- Keeps grease in, and dust out of, a taper roller swivel that turns ±35°, slowly and often.
- Datum: the outer face of the bearing's inner ring, z outward.
- The 15 mm shaft turns with that ring. At z 3 it steps up to a 20 mm neck, with a 1 mm fillet in the corner.
- The still housing has a 34.98 mm bore round the bearing, ending in a flat face at z 1.5.
- A nut at the far end of the shaft pulls neck and inner ring together through this part with about 5 kN.
- Friction must stay negligible: the joint serves a micrometre positioner.
- Quantity 180 a year.

A rubbing seal would add friction at every small move, so I use a narrow gap. The part turns with the shaft and touches nothing that stands still.

It is also the distance piece between neck and bearing, 3 mm thick and faced parallel. The clamped ring under the neck is about 85 mm², so 5 kN presses it with 59 MPa, which stainless 303 stands. A 1 mm chamfer in the 15.1 mm bore bridges the shaft's fillet and lets the neck seat flat.

Only a hub of 24 mm touches the inner ring. Beyond it the face steps back 0.8 mm, clear of rollers and cage.

A 34.4 mm step dips into the housing bore with about 0.3 mm all round. Above it a 38 mm lip covers the housing face, again 0.3 mm off. Grease would have to turn a corner to get out. Each one is turned and parted from bar.

The part in build123d (millimetres):

```python
"""Swivel shield, z outward; the brief's datum, the outer face of the inner ring, lies at z 4.5 here."""

from build123d import *

FLANGE_T = 6
SWIVEL_BORE = 15
SWIVEL_OD = 35
SWIVEL_FRONT = 4.5
SHIELD_D, SHIELD_TOP = 38, 7.5
SHIELD_HUB, SHIELD_RELIEF, SHIELD_GAP = 24, 0.8, 0.3
JOURNAL_FILLET = 1


def broken(*corners):
    """A turned contour as (diameter, z) points; a third number breaks that corner."""
    points = []
    for k, (d, z, *cut) in enumerate(corners):
        for other in (corners[k - 1], corners[k + 1]) if cut else ():
            way = Vector((other[0] - d) / 2, other[1] - z).normalized() * cut[0]
            points.append((d + 2 * way.X, z + way.Y))
        if not cut:
            points.append((d, z))
    return points


def half_section(points):
    return Plane.XZ * Face(Wire.make_polygon([(d / 2, z) for d, z in points]))


SHIELD_PLUG, SHIELD_LIP = SWIVEL_OD - 2 * SHIELD_GAP, FLANGE_T + SHIELD_GAP
SHIELD_CONTOUR = broken((SWIVEL_BORE + 0.1, SWIVEL_FRONT), (SHIELD_HUB, SWIVEL_FRONT), (SHIELD_HUB, SWIVEL_FRONT + SHIELD_RELIEF), (SHIELD_PLUG, SWIVEL_FRONT + SHIELD_RELIEF), (SHIELD_PLUG, SHIELD_LIP),
                        (SHIELD_D, SHIELD_LIP), (SHIELD_D, SHIELD_TOP, 0.5), (SWIVEL_BORE + 0.1, SHIELD_TOP, JOURNAL_FILLET), (SWIVEL_BORE + 0.1, SWIVEL_FRONT))[:-1]

with BuildPart() as shield:
    revolve(half_section(SHIELD_CONTOUR))

result = shield.part
```
